A test cabinet's door is faced with sloping panels, one above the other. This one holds five data sockets whose leads hang straight down. x is from its middle, depth from the door leaf.

- Panels follow at 169 mm pitch, and the next column begins 16 mm to the side. Every face slopes from 18 mm depth at its top to 48 mm at its foot, and is 468 mm wide.
- Sockets, facing down: a network socket 16 x 14 mm at x = -150, depth 34.5, screws 27 mm apart; two nine-pin D-subs at x = -97 and -33, depth 36, screws 25 mm apart, fitted from inside; two terminal sockets 64 x 9 mm at x = 54 and 153, depth 36, screws 74 mm apart. All screws are M3 or 4-40.
- Plugs 55 mm long must clear the panel below. They are up to 16 mm thick, the network plug up to 13 mm.
- Four M4 studs hold it to the leaf at x = ±170, 75 mm above and below the middle.
- Plugging in pushes with about 50 N.
- Indoor use; 200 a year.

Sockets that look down need a level underside, and the sloping face provides the depth for one. I fold the panel as a hollow wedge from 1.5 mm DC01, 168 mm high. It is laser-cut, brushed, folded and powder coated, because a press tool would not pay for 200 a year.

The slope also makes room for the plugs. The back of a 16 mm plug is at 36 - 8 = 28 mm depth. The panel below reaches that depth 56 mm under its own top, and with the 1 mm seam a plug has 57 mm.

The underside is folded at both long edges, which stiffens it against the push of a plug. Its openings are 0.6 mm larger than the network and terminal sockets, with 3.4 mm screw holes. Each D-sub has a D-shaped opening of 20.5 x 11.4 mm, crossed by a 3.2 mm slot for its two screws.

Two 16.5 mm returns lie on the leaf and take the studs in 4 mm holes, so no screw shows in front. End walls close the wedge.

The studs set the width of the returns. They are self-clinching and stand 84 - 75 = 9 mm from the fold's outer face. An M4 stud needs about 7.2 mm to the free edge, or the edge bulges and the stud can turn under its nut. A 14 mm return would leave only 14 - 9 = 5 mm, 2.2 mm too little; 16.5 mm leaves 7.5 mm.

The part in build123d (millimetres):

```python
"""Signal slat."""

import math
from build123d import *

SIDES = (-1, 1)
CLEAR = {3: 3.4, 4: 4.5, 5: 5.5, 6: 6.6, 8: 9, 10: 11, 12: 13.5, 16: 17.5}
EDGE_BREAK = 0.3  # brushed onto the cut edges that a hand meets, on pieces too large to tumble


def grid(xs, ys):
    return [(x, y) for x in xs for y in ys]


def pair(apart, middle=0):
    return (middle - apart / 2, middle + apart / 2)


class Port:
    """A kind of socket, with its (row, x) places; out is how much further from the leaf it sits."""

    def __init__(self, w, d, proud, pitch, places, out=0):
        self.w, self.d, self.proud, self.pitch, self.places, self.out = w, d, proud, pitch, places, out


SHEET = 1.5
SLAT_W = 468
SLAT_H = 168
SLAT_TOP, SLAT_FOOT = 18, 48
SLAT_RETURN, SLAT_R = 16.5, 1  # 7.5 from a stud's middle to the return's free edge; a self-clinching M4 needs 7.2
SLAT_TILT = math.degrees(math.atan2(SLAT_FOOT - SLAT_TOP, SLAT_H))
STUD_XS, STUD_YS = pair(340), pair(SLAT_H - 18)
SIGNAL_ROW = 3
LINK_ROW = 4
PORT_Z = 36  # a plug 16 thick has 57 of length before it meets the slat below
BUS_PORT = Port(30, 10, 8, 44, [(LINK_ROW, -164)])
SERIAL_PORT = Port(15.8, 7.9, 4.5, 25, [(SIGNAL_ROW, -97), (SIGNAL_ROW, -33)])  # nine-pin D-sub, shell E of IEC 60807-3
SERIAL_CUTOUT = (20.5, 11.4)
NETWORK_PORT = Port(16, 14, 0, 27, [(LINK_ROW, 130), (LINK_ROW, 176), (SIGNAL_ROW, -150)], -1.5)  # RJ45
USB_PORT = Port(15, 8, 0, 27, [(LINK_ROW, -100)])
SIGNAL_PORT = Port(64, 9, 0, 74, [(SIGNAL_ROW, 54), (SIGNAL_ROW, 153)])  # 16 ways at 3.81
PORTS = (BUS_PORT, SERIAL_PORT, NETWORK_PORT, USB_PORT, SIGNAL_PORT)
FRONT = Rot(90, 0, 0)
SLAT_FACE = Pos(0, 0, (SLAT_TOP + SLAT_FOOT) / 2) * Rot(-SLAT_TILT, 0, 0)
SLAT_UNDER = Pos(0, -SLAT_H / 2, PORT_Z) * FRONT
HERE, MIDDLE = Location(), [(0, 0)]
STANDING, CUT = (Align.CENTER, Align.CENTER, Align.MIN), Mode.SUBTRACT


def span(size):
    return sorted(size) if isinstance(size, (tuple, list)) else pair(size)


def block(x, y, z, at=MIDDLE, on=HERE, mode=Mode.ADD):
    (x0, x1), (y0, y1), (z0, z1) = span(x), span(y), span(z)
    with Locations(*[on * Pos(u + x0, v + y0, z0) for u, v in at]):
        Box(x1 - x0, y1 - y0, z1 - z0, align=Align.MIN, mode=mode)


def rounded(x, y, z, radius, at=MIDDLE, on=HERE, mode=Mode.ADD):
    (x0, x1), (y0, y1), (z0, z1) = span(x), span(y), span(z)
    with BuildSketch(Plane(on * Pos((x0 + x1) / 2, (y0 + y1) / 2, z0))) as outline:
        with Locations(*at):
            RectangleRounded(x1 - x0, y1 - y0, radius)
    extrude(outline.sketch, z1 - z0, mode=mode)


def boss(d, z, at=MIDDLE, on=HERE, mode=Mode.ADD):
    z0, z1 = span(z)
    with Locations(*[on * Pos(u, v, z0) for u, v in at]):
        Cylinder(d / 2, z1 - z0, align=STANDING, mode=mode)


def holes(d, z, at=MIDDLE, on=HERE):
    boss(d, z, at, on, CUT)


def prism(points, plane, z, mode=Mode.ADD):
    z0, z1 = span(z)
    with BuildSketch(plane.offset(z0)) as outline:
        Polygon(*points, align=None)
    extrude(outline.sketch, z1 - z0, dir=plane.z_dir, mode=mode)


def folded(points, t, plane, z, radius=None):
    """Sheet that lies to the left of a line of corners, bent at each with the given inside radius."""
    radius, (z0, z1) = radius or t, span(z)
    line = [Vector(p) for p in points]
    normals = [Vector(a.Y - b.Y, b.X - a.X).normalized() for a, b in zip(line, line[1:])]
    turns = list(zip([normals[0], *normals], [*normals, normals[-1]]))
    other = [p + (m + n) * (t / (1 + m.dot(n))) for p, (m, n) in zip(line, turns)]
    with BuildSketch(plane.offset(z0)) as section:
        Polygon(*[(p.X, p.Y) for p in line + other[::-1]], align=None)
        for p, q, (m, n) in list(zip(line, other, turns))[1:-1]:
            for corner, r in zip((p, q) if m.cross(n).Z > 0 else (q, p), (radius + t, radius)):
                fillet(section.vertices().sort_by_distance(corner)[0], r)
    extrude(section.sketch, z1 - z0, dir=plane.z_dir)


def channel(across, t, lip):
    """Corners of a panel with its face on z = 0 and both edges folded to z = lip."""
    a = across / 2
    return [(-a, lip), (-a, -t), (a, -t), (a, lip)] if lip > 0 else [(a, lip), (a, 0), (-a, 0), (-a, lip)]


def d_shell(w, d, z, radius, on=HERE, mode=Mode.ADD):
    """The outline of a D-sub, w wide at its middle."""
    z0, z1 = span(z)
    with BuildSketch(Plane(on * Pos(0, 0, z0))) as outline:
        Trapezoid(w + d * math.tan(math.radians(10)), d, 80)
        fillet(outline.vertices(), radius)
    extrude(outline.sketch, z1 - z0, mode=mode)


def break_edges(cut_edges, brushed):
    """A piece that is not yet brushed has the square edges that laser and saw leave."""
    if brushed:
        chamfer(cut_edges, EDGE_BREAK)


def slat_depth(y, under=0):
    """How far the sloping face, or a plane that far under it, stands off the leaf."""
    tilt = math.radians(SLAT_TILT)
    return (SLAT_TOP + SLAT_FOOT) / 2 - y * math.tan(tilt) - under / math.cos(tilt)


def slat_shell(brushed):
    """A hollow wedge: face, top, underside, two returns that take the studs, and two end walls."""
    h, bend = SLAT_H / 2, SHEET + SLAT_R
    folded([(h - SLAT_RETURN, 0), (h, 0), (h, SLAT_TOP), (-h, SLAT_FOOT), (-h, 0), (SLAT_RETURN - h, 0)], SHEET, Plane.YZ, SLAT_W - 2 * SHEET - 1, SLAT_R)
    block(2 * bend, 2 * SLAT_H, (-bend - 1, 1), grid(pair(SLAT_W), [0]), SLAT_FACE, CUT)  # corner reliefs
    folded(channel(SLAT_W, SHEET, -2 * bend), SHEET, Plane(SLAT_FACE * FRONT), SLAT_H - 4, SLAT_R)
    for side in SIDES:
        wall = [(-h, 0.3), (h, 0.3), (h, slat_depth(h, bend + 1)), (-h, slat_depth(-h, bend + 1))]
        prism(wall, Plane.YZ, (side * SLAT_W / 2, side * (SLAT_W / 2 - SHEET)))
    ends = faces().filter_by(Axis.X).sort_by(Axis.X)
    break_edges([edge for end in (ends[0], ends[-1]) for axis in (Axis.Y, Axis.Z) for edge in end.edges().filter_by(axis)], brushed)
    holes(4, (0, SHEET), grid(STUD_XS, STUD_YS))


def port_cutouts(slat_row, brushed):
    through, places = (-SHEET, 0), [(port, SLAT_UNDER * Pos(x, port.out)) for port in PORTS for k, x in port.places if k == slat_row]
    for port, at in places:
        if port is SERIAL_PORT:
            d_shell(*SERIAL_CUTOUT, through, 3.4, at, CUT)
        else:
            block(port.w + 0.6, port.d + 0.6, through, on=at, mode=CUT)
    underside = faces().filter_by(Axis.Y).group_by(Axis.Y)[0].sort_by(SortBy.AREA)[-1]
    break_edges(underside.inner_wires().edges(), brushed)
    for port, at in places:
        if port is SERIAL_PORT:
            rounded(port.pitch + 3.2, 3.2, through, 1.5, on=at, mode=CUT)
        else:
            holes(CLEAR[3], through, grid(pair(port.pitch), [0]), at)


brushed = True

with BuildPart() as slat:
    slat_shell(brushed)
    port_cutouts(SIGNAL_ROW, brushed)

result = slat.part
```
